This is the rear half of a hanging curtain opener's body. Heights y run from the base, x from the middle, z forward from the seam; the back is at z = -21.5. The outline is 70 mm wide to y = 108, then a 37 mm neck to 148.

It holds:
- a cell, 19 x 70 mm, upright at x = -1.5, z = -9.8, from y = 4.4, with 2.3 mm for foam at each end;
- a board with its back at z = 4, on 2.9 mm screws at (15.5, 20) and (-15.5, 49);
- a gear frame, seated at z = 4.5 at (±19.3, 106), with a 9 mm bearing boss at (0, 138) reaching z = -15.5;
- two spring loops of 0.9 mm wire at (±26, 11.5), z = 0.65, each pulling up with 22 N for years;
- two hook carriers, sliding up and down with their backs at z = -3.8, guided at x = ±30.5; a yoke joins them in front, its back at z = 10.3, and needs a rest at (±32, 48.5);
- two 6 mm rubber pads behind the motor, at (8.3, 83.7) and (8.3, 98.7);
- a USB-C socket on the board's front, in the base at x = 0, z = 7.2; the recess for its plug, 13.2 mm wide and 0.9 mm deep, runs over the seam to z = -1.2.

2.2 mm screws go through to the front half at the frame seats and the spring points. Heads must be sunk. A 5 mm button comes through the back at (12.8, 33). The wheel, hook wires at x = ±26.5 and side tabs, sweeping y = 73.6 to 103.5, cross the seam. Tools have no side cores. 100,000 a year.

The springs never let go, so I keep the stress in the plastic low. Each loop sits on a 4.8 mm post on top of a 7.2 mm screw tube, and a rib braces the tube to within 5.4 mm of the pull. That gives 22 × 5.4 ÷ 30 = about 4 MPa, which moulded ABS can hold. The post runs plain at 4.8 mm to its tip at z = 2.3. A 0.2 mm bead to keep the loop on during assembly couldn't be moulded: its square underside would be an undercut, and to leave the steel the bead would have to shrink from 5.2 to 4.8 mm, by 8%, where ABS yields at 2 to 3%. In assembly the spring's own pull holds the loop until the front half covers the post. With the carriers at the bottom of their slots it is still 12 N, square to the post; at a friction of 0.2 the loop resists lifting with 12 × 0.2 = 2.4 N, and the whole spring weighs only 0.04 N. The screw runs through the same post, so one feature does both jobs.

Two 1.2 mm ribs are cut to the cell's curve, and the board lies on their ends. A 1.4 mm bulkhead above the cell, with four buttresses, stops it when the opener is dropped.

A socket round the bearing boss carries the wheel's load into the back wall. All of this draws along z, and a 1.5 mm lip round the seam places the front half.

CAD program (build123d, mm):

```python
"""Rear shell."""

import functools
import math
from build123d import *

FRONT, REAR = 1, -1
LEFT, RIGHT = -1, 1
SIDES = (LEFT, RIGHT)
DRAFT, RIB_DRAFT = 1, 0.6  # the small radii at the roots of ribs and bosses are left off
WALL, RIB = 2, 1.2
PLAY = 0.25  # between moulded pieces that slide
LEAD = 0.3  # lead-in chamfers
HEIGHT, WIDTH = 148, 70
DEPTH = 43
NECK, NECK_CHAMFER, NECK_ROOT = 37, 2, 6
SHOULDER, SHOULDER_SLOPE = 108, 22
FLAT, BASE_SLOPE = 33, 21  # the flat of the front and of the base
FACET_SLOPE, FLANK_R, BASE_R, EDGE_R = 14, 6, 4, 1.2
INNER = DEPTH / 2 - WALL
LIP_H = 1.5
LIP_IN = 1.98
LIP_OUT = 1.28
GATE_Y = 40  # the lip is left out where the melt enters
CASE_SCREWS = {"upper": (19.3, 106), "lower": (26, 11.5)}  # driven from the rear; the lower ones run through the spring posts
SCREW_CLEAR = 2.4
WELL_D, WELL_TUBE, WELL_FLOOR = 4.8, 7.2, 3.5  # the wells for their heads, and how much each screw clamps
SOUND_X, SOUND_SLOT = (9, 12, 15), (1.2, 8)  # in the base of the front half only
WHEEL_D, WHEEL_PROUD = 24, 2
WHEEL_Y = HEIGHT + WHEEL_PROUD - WHEEL_D / 2
TREAD = 18
WINDOW = (19.6, TREAD + 2.8)  # in the top of the neck
BUSH_T = 1.5
BUSH_BOSS = 9
BUSH_FACES = {FRONT: 13.9, REAR: -9.9}
STAGES = [(0.4, 11, 40, 243), (0.5, 12, 38, 135), (0.5, 12, 48, 70), (0.6, 12, 38, 90), (0.6, 38, 22, 90)]
PLATE = 1.5
FRAME_BACK = 4.5
FRAME_FACE = FRAME_BACK + PLATE
CUP_FLOOR = BUSH_FACES[REAR] - BUSH_T
MOTOR_PAD_D = 6
MOTOR_PAD_Y = 7.5
HOOK_X = 26.5
WIRE = 3
STROKE_DOWN, STROKE_UP = 19, 5  # for eyes 9 to 25 under the track; hooking on takes a lift of 2.4
TAB_ROOT = 98.7
TAB_UNDER = 92.4
TAB_NECK = 1.8
TAB_NECK_Y = (TAB_UNDER + 0.2, TAB_ROOT - 0.2)
CARRIER_HALF = 3.8
RAIL_X, RAIL_Y = {FRONT: 28.7, REAR: 30.5}, {FRONT: (21, 97), REAR: (72, 109)}
YOKE_LEVEL = 10.3
PILLAR_END = 1.3
REST_X, REST_Y = (31.4, 32.6), (47.5, 49.5)  # a post of the rear shell under each arm of the yoke
SPRING_OD = 8.8
SPRING_GAP = 1
SPRING_X, POST_Y = CASE_SCREWS["lower"]
POST_D, POST_TIP = 4.8, 2.3  # plain, so that it draws; the spring's pull holds the lower loop until the front shell is on
SPRING_LEVEL = PILLAR_END / 2
CELL_D, CELL_L, CELL_X, CELL_Y, CELL_LEVEL = 19, 70, -1.5, 4.4, -9.8  # protected 18650 at its largest
END_GAP = 2.3
BULKHEAD_T, BULKHEAD_TIP = 1.4, -2  # the cell stands between the base and this wall
BUTTRESSES = [(-11, 14), (-6.3, 14), (-1.6, 4), (8.9, -9)]  # place and length; the last runs down beside the cell
USB_SHELL = (8.94, 3.26)
USB_RECESS, USB_RECESS_DEEP, USB_RECESS_R = (13.2, 7.2), 0.9, 1.2  # for the grip of a USB Type-C plug; it runs on over the seam, so that it draws
BOARD_T = 1.6
BOARD_HALF = 20.5
BOARD_BACK = 4
BOARD_FACE = BOARD_BACK + BOARD_T
USB_LEVEL = BOARD_FACE + USB_SHELL[1] / 2  # the board lies between the socket and the cell
BOARD_SCREWS = [(15.5, 20), (-15.5, 49)]
BOARD_BOSS = 5.8
BOARD_PILOT = 2.4
BUTTON_AT = (12.8, 33)
BUTTON_D = 5
BASE = (Align.CENTER, Align.CENTER, Align.MIN)


def tan(degrees):
    return math.tan(math.radians(degrees))


def polar(radius, degrees):
    return radius * math.cos(math.radians(degrees)), radius * math.sin(math.radians(degrees))


def both_sides(point):
    return [(side * point[0], point[1]) for side in SIDES]


def gear_axes():
    """Motor, three compound gears, idler and wheel."""
    axes = [(0, WHEEL_Y)]
    for module, driver, driven, way in reversed(STAGES):
        dx, dy = polar(module * (driver + driven) / 2, way)
        axes = [(axes[0][0] - dx, axes[0][1] - dy), *axes]
    return axes


AXES = gear_axes()
MOTOR_AT = AXES[0]
WHEEL_AT = AXES[-1]
MOTOR_PADS = [(MOTOR_AT[0], MOTOR_AT[1] + way * MOTOR_PAD_Y) for way in (-1, 1)]


def drafted(sketch, root, tip, draft=RIB_DRAFT, mode=Mode.ADD):
    """A flat outline, true at the level of its root, that narrows toward its tip."""
    extrude(sketch.moved(Pos(0, 0, root)), abs(tip - root), dir=(0, 0, math.copysign(1, tip - root)), taper=draft, mode=mode)


def peg(places, d, root, tip, draft=RIB_DRAFT, mode=Mode.ADD):
    """Round bosses or holes of diameter d at the level of the tip, wider toward the root."""
    high = abs(tip - root)
    with Locations(*[Plane((x, y, root), (1, 0, 0), (0, 0, tip - root)) for x, y in places]):
        if draft:
            Cone(d / 2 + high * tan(draft), d / 2, high, align=BASE, mode=mode)
        else:
            Cylinder(d / 2, high, align=BASE, mode=mode)


def hole(places, d, mouth, end, draft=0, lead=0):
    """Holes of diameter d at the mouth, with a lead-in there."""
    peg(places, d - 2 * abs(end - mouth) * tan(draft), mouth, end, draft, Mode.SUBTRACT)
    if lead:
        peg(places, d - lead, mouth, mouth + math.copysign(1.5 * lead, end - mouth), 45, Mode.SUBTRACT)


def block(xs, ys, root, tip, draft=RIB_DRAFT, mode=Mode.ADD):
    """A rib or pocket that spans xs and ys at the level of its tip, wider toward the root."""
    grown = 2 * abs(tip - root) * tan(draft)
    with BuildSketch() as foot:
        with Locations((sum(xs) / 2, sum(ys) / 2)):
            Rectangle(abs(xs[1] - xs[0]) + grown, abs(ys[1] - ys[0]) + grown)
    drafted(foot.sketch, root, tip, draft, mode)


def about(middle, width):
    return middle - width / 2, middle + width / 2


def outline(inset=0, half=WIDTH / 2):
    """The bottle shape, so far under the skin."""
    right = [(FLAT / 2, 0), (half, (half - FLAT / 2) * tan(BASE_SLOPE)),
             (half, SHOULDER - (half - WIDTH / 2) * tan(SHOULDER_SLOPE)),
             (NECK / 2, SHOULDER + (WIDTH - NECK) / 2 * tan(SHOULDER_SLOPE)),
             (NECK / 2, HEIGHT - NECK_CHAMFER), (NECK / 2 - NECK_CHAMFER, HEIGHT)]
    with BuildSketch() as plan:
        Polygon(*right, *[(-x, y) for x, y in reversed(right)], align=None)
        if inset:
            offset(amount=-inset, kind=Kind.INTERSECTION)
        fillet([v for v in plan.vertices() if SHOULDER < v.Y < (SHOULDER + HEIGHT) / 2], NECK_ROOT + inset)
        if half == WIDTH / 2:
            fillet(plan.vertices().group_by(Axis.Y)[1], BASE_R - inset)
    return plan.sketch


def rim_of(part, low, high):
    """The edges in which the drafted walls between two heights meet the front and the flanks."""
    walls = [f for f in part.faces() if abs(f.normal_at().Z - math.sin(math.radians(DRAFT))) < 1e-3 and low < f.center().Y < high]
    edges = [e for f in walls for e in f.edges()]
    return [e for e in edges if sum(e.is_same(other) for other in edges) == 1 and e.center().Z > 0.1]


@functools.cache
def skin(side, inset=0):
    """Half of the body as a solid: a flat middle, two facets and round flanks."""
    if side == REAR:
        return skin(FRONT, inset).mirror(Plane.XY)
    past = 5
    flank = (DEPTH / 2 - (WIDTH - FLAT) / 2 * tan(FACET_SLOPE)) / (1 - tan(DRAFT) * tan(FACET_SLOPE))
    right = [(WIDTH / 2 + past * tan(DRAFT), -past), (WIDTH / 2 - flank * tan(DRAFT), flank), (FLAT / 2, DEPTH / 2)]
    with BuildPart() as half:
        drafted(outline(inset, WIDTH / 2 + past), 0, DEPTH / 2 + 1, DRAFT)
        with BuildSketch(Plane.XZ) as section:
            Polygon(*right, *[(-x, z) for x, z in reversed(right)], align=None)
            if inset:
                offset(amount=-inset, kind=Kind.INTERSECTION)
            fillet(section.vertices().group_by(Axis.Y)[1], FLANK_R - inset)
        extrude(amount=2 * HEIGHT, both=True, mode=Mode.INTERSECT)
        fillet(rim_of(half.part, 0, 10), BASE_R - inset)
        if not inset:
            fillet(rim_of(half.part, SHOULDER, HEIGHT + 1), EDGE_R)
    return half.part


SLOT_Y = (TAB_NECK_Y[0] - STROKE_DOWN, TAB_NECK_Y[1] + STROKE_UP)  # its ends are the hook's stops
HOOK_HOLE_Y = SHOULDER + (WIDTH / 2 - HOOK_X) * tan(SHOULDER_SLOPE) - WALL / 2


@functools.cache
def seam_openings(side):
    """Wheel window, hook holes and tab slots: half of each lies in either shell. The sound slots and the charging port lie in the front."""
    with BuildPart() as openings:
        block(about(0, WINDOW[0]), about(HEIGHT, 3 * WALL), -side, side * WINDOW[1] / 2, DRAFT)
        for hand in SIDES:
            block(about(hand * WIDTH / 2, 3 * WALL), SLOT_Y, -side, side * (TAB_NECK + PLAY), 0)
            with Locations(Plane((hand * HOOK_X, HOOK_HOLE_Y, 0), z_dir=(0, 1, 0))):
                Cylinder(WIRE / 2 + PLAY, 4 * WALL)
        for x in SOUND_X if side == FRONT else ():
            block(about(x, SOUND_SLOT[0]), about(0, 3 * WALL), -side, SOUND_SLOT[1])
        if side == FRONT:
            with BuildSketch(Plane.XZ):
                RectangleRounded(USB_SHELL[0] + 2 * PLAY, 2 * (BOARD_FACE + USB_SHELL[1] + PLAY), USB_SHELL[1] / 2 + PLAY)
            extrude(amount=1.5 * WALL, both=True)
        with BuildSketch(Plane.XZ.offset(-USB_RECESS_DEEP)):
            with Locations((0, -USB_RECESS_R)):
                RectangleRounded(USB_RECESS[0], USB_RECESS_R + USB_LEVEL + USB_RECESS[1] / 2, USB_RECESS_R, align=(Align.CENTER, Align.MIN))
        extrude(amount=2 * WALL)
    return openings.part


def lip(outer, inner, gap):
    """The band between two depths under the skin, left out at the openings and at the gate."""
    with BuildSketch() as band:
        add(outline(outer))
        add(outline(inner), mode=Mode.SUBTRACT)
        for places, wide, high in (([(0, HEIGHT)], WINDOW[0], 3 * WALL), ([(0, 0)], USB_RECESS[0], 3 * WALL),
                                   (both_sides((HOOK_X, HOOK_HOLE_Y)), WIRE + 1, 3 * WALL),
                                   (both_sides((WIDTH / 2, sum(SLOT_Y) / 2)), 3 * WALL, SLOT_Y[1] - SLOT_Y[0] - 1),
                                   ([(WIDTH / 2, GATE_Y)], 3 * WALL, 2 * WALL)):
            with Locations(*places):
                Rectangle(wide + 2 * gap, high + 2 * gap, mode=Mode.SUBTRACT)
    return band.sketch


def rails(side, tip):
    """The carriers slide on the rear pair, and the yoke under the front pair; the side walls guide both."""
    for hand in SIDES:
        block(about(hand * RAIL_X[side], RIB), RAIL_Y[side], side * DEPTH / 2, tip + side * PLAY)


BOSS_TIPS = {"upper": FRAME_FACE, "lower": POST_TIP}  # where the front shell's screw bosses end
WELL_TIPS = {"upper": FRAME_BACK, "lower": 0}  # the upper screws clamp the gear frame's ears; the springs' loops lie on the lower wells


@functools.cache
def make_rear_shell():
    root, cell_sides = -DEPTH / 2, CELL_D / 2 + PLAY
    cradle = CELL_LEVEL + PLAY - 0.02  # the cell lies on its bottom
    bulkhead, posts = CELL_Y + CELL_L + END_GAP + BULKHEAD_T / 2, both_sides((SPRING_X, POST_Y))
    with BuildPart() as inside:
        for _, y in BOARD_SCREWS:  # cradle for the cell; the board lies on its ends
            block(about(0, 2 * BOARD_HALF - 2), about(y, RIB), root, BOARD_BACK)
        with BuildSketch(Plane.XZ):
            with Locations((CELL_X, cradle)):
                Circle(cell_sides)
                Polygon((-cell_sides, 0), (cell_sides, 0), (cell_sides + 0.7, CELL_D), (-cell_sides - 0.7, CELL_D), align=None)
        extrude(amount=-HEIGHT, mode=Mode.SUBTRACT)
        block((BUTTRESSES[0][0] - RIB, BUTTRESSES[-1][0] + RIB), about(bulkhead, BULKHEAD_T), root, BULKHEAD_TIP)
        for x, length in BUTTRESSES:
            block(about(x, RIB), (bulkhead, bulkhead + length), root, BULKHEAD_TIP - 0.2)
        peg(BOARD_SCREWS, BOARD_BOSS, root, BOARD_BACK)
        for name, place in CASE_SCREWS.items():
            peg(both_sides(place), WELL_TUBE, root, WELL_TIPS[name])
        peg(posts, POST_D, 0, POST_TIP, 0)
        rails(REAR, -CARRIER_HALF)
        for hand in SIDES:  # a rib braces each spring post
            block(about(hand * SPRING_X, RIB), (0, POST_Y + 12), root, SPRING_LEVEL - SPRING_OD / 2 - SPRING_GAP)
            block([hand * x for x in REST_X], REST_Y, root, YOKE_LEVEL - PLAY)
            block((hand * sum(REST_X) / 2, hand * (WIDTH / 2 - LIP_OUT - 0.2)), about(sum(REST_Y) / 2, RIB), root, LIP_H - 0.1)
        peg([WHEEL_AT], BUSH_BOSS + 2 * RIB + 2 * PLAY, root, CUP_FLOOR - PLATE)  # carries the wheel's load
        hole([WHEEL_AT], BUSH_BOSS + PLAY, CUP_FLOOR - PLATE, root, RIB_DRAFT, LEAD)
        peg(MOTOR_PADS, MOTOR_PAD_D + 2 * RIB + 2 * PLAY, root, 1 - INNER, 0)
        hole(MOTOR_PADS, MOTOR_PAD_D + 2 * PLAY, 1 - INNER, root)
        add(skin(REAR, WALL / 2).fuse(skin(FRONT, WALL / 2)), mode=Mode.INTERSECT)
    with BuildPart() as shell:
        add(skin(REAR))
        add(skin(REAR, WALL), mode=Mode.SUBTRACT)
        extrude(lip(LIP_OUT, LIP_IN, 1.8), LIP_H)
        add(inside.part)
        add(seam_openings(REAR), mode=Mode.SUBTRACT)
        block(about(0, USB_SHELL[0]), (USB_RECESS_DEEP, WALL), 0, BOARD_FACE - PLAY, 0)  # shuts the port under the socket
        for name, place in CASE_SCREWS.items():
            peg(both_sides(place), WELL_D, root, BOSS_TIPS[name] - WELL_FLOOR, mode=Mode.SUBTRACT)
            hole(both_sides(place), SCREW_CLEAR, BOSS_TIPS[name] - WELL_FLOOR, BOSS_TIPS[name])
        hole(BOARD_SCREWS, BOARD_PILOT, BOARD_BACK, 1 - INNER, RIB_DRAFT, LEAD)
        hole([BUTTON_AT], BUTTON_D + 2 * PLAY, -INNER, root, lead=LEAD)
    return shell.part


result = make_rear_shell()
```
